A corrugated conduit brings a robot leg's cable into the top of its hip block, and this part closes the opening round it and anchors the conduit's end. The block has a shallow recess of 17.4 x 24.4 mm with 4.2 mm corners, and in the middle of its floor a 13.2 mm hole into the block's hollow, through a wall 1.5 to 3 mm thick. The conduit is 7.5 mm across its ridges and 6.3 mm in its grooves. A bought horseshoe clip, 0.8 mm thick and 10.56 mm across, fits into a groove, and can slip off sideways unless something surrounds it. As the hip swings through almost 300°, the conduit pulls and pushes. The workshop must be able to get the part out again to change the cable. Two go into each robot, 1,000 a year in all.

Pull, push and sideways slip all have to be stopped in a space of a few millimetres. A plate of 17 x 24 mm, 1.8 mm thick, fills the recess with 0.2 mm of play all round and is bonded in. The conduit passes through a 7.8 mm hole, and the clip in its groove bears on the plate's underside, so it can't be pulled out.

A round skirt below the plate does two jobs. Outside, at 13 mm, it centres the part in the block's hole. Inside, at 10.4 mm, it grips the 10.56 mm clip, so the clip can't slide off the conduit. At 2.5 mm the skirt is deeper than the clip is thick.

A plain skirt wouldn't surely stop a push: only the friction of that 0.16 mm press would resist it, and once pushed down 2.5 mm the clip would be out of the skirt and could slip off the conduit. So the skirt has four catches inside, each 2 mm wide and 0.3 mm proud. Their undersides slope, so that the clip snaps in past them, and their square upper faces, 0.9 mm below the plate, then hold it with 0.1 mm of play. Wherever the horseshoe's open side points, at least three of them bear on it. Above each, a notch as wide runs from the conduit's hole out to the skirt, so that the mould still needs no slides.

A 7 x 1.6 mm slot near one end takes a blade to prise the bond open. Plate, skirt and holes all draw one way, so a simple two-part mould makes it in PC-ABS.

CAD program (OpenSCAD, mm):

```openscad
// Hip hatch. It is bonded into the block's window. The conduit passes through it, and is locked underneath by a clip, which the skirt keeps from sliding off, and its catches from being pushed down.

$fn = 96;

HATCH = [13, 20];
HATCH_SKIRT = [1.3, 2.5];
CATCH = [2, 0.3, 0.9];  // width, how far it stands proud of the skirt's inside, and its upper face's depth below the plate
CONDUIT_D = 7.5;

thickness = 1.8;
corner = 4;
inside = HATCH[0] / 2 - HATCH_SKIRT[0];
width = CATCH[0];
proud = CATCH[1];
depth = CATCH[2];
eps = 0.01;


module plate() {
    linear_extrude(thickness)
        offset(r = corner)
            square([HATCH[0] + 4 - 2 * corner, HATCH[1] + 4 - 2 * corner], center = true);
}

module skirt() {
    translate([0, 0, -HATCH_SKIRT[1]])
        linear_extrude(HATCH_SKIRT[1] + eps)
            difference() {
                circle(d = HATCH[0]);
                circle(r = inside);
            }
}

module bars() {
    for (angle = [45, 135, 225, 315])
        rotate([0, 0, angle])
            translate([0, -width / 2, -5])
                cube([HATCH[0] / 2, width, 10]);
}

module notches() {
    intersection() {
        translate([0, 0, -eps])
            cylinder(r = inside, h = thickness + 2 * eps);
        bars();
    }
}

module catches() {
    intersection() {
        rotate_extrude()
            polygon([
                [inside - proud, -depth - 0.4],
                [inside + 0.2, -depth - 1.4],
                [inside + 0.2, -depth],
                [inside - proud, -depth]
            ]);
        bars();
    }
}

module slot(length, d) {
    hull()
        for (x = [-1, 1] * (length - d) / 2)
            translate([x, 0, -eps])
                cylinder(d = d, h = thickness + 2 * eps);
}


difference() {
    union() {
        plate();
        skirt();
    }
    translate([0, 0, -eps])
        cylinder(d = CONDUIT_D + 0.3, h = thickness + 2 * eps);
    // the clip snaps in above the catches, whose upper faces the mould reaches through the notches
    notches();
    // for a blade to prise it out
    translate([0, -HATCH[1] / 2 + 1, 0])
        slot(7, 1.6);
}
catches();
```
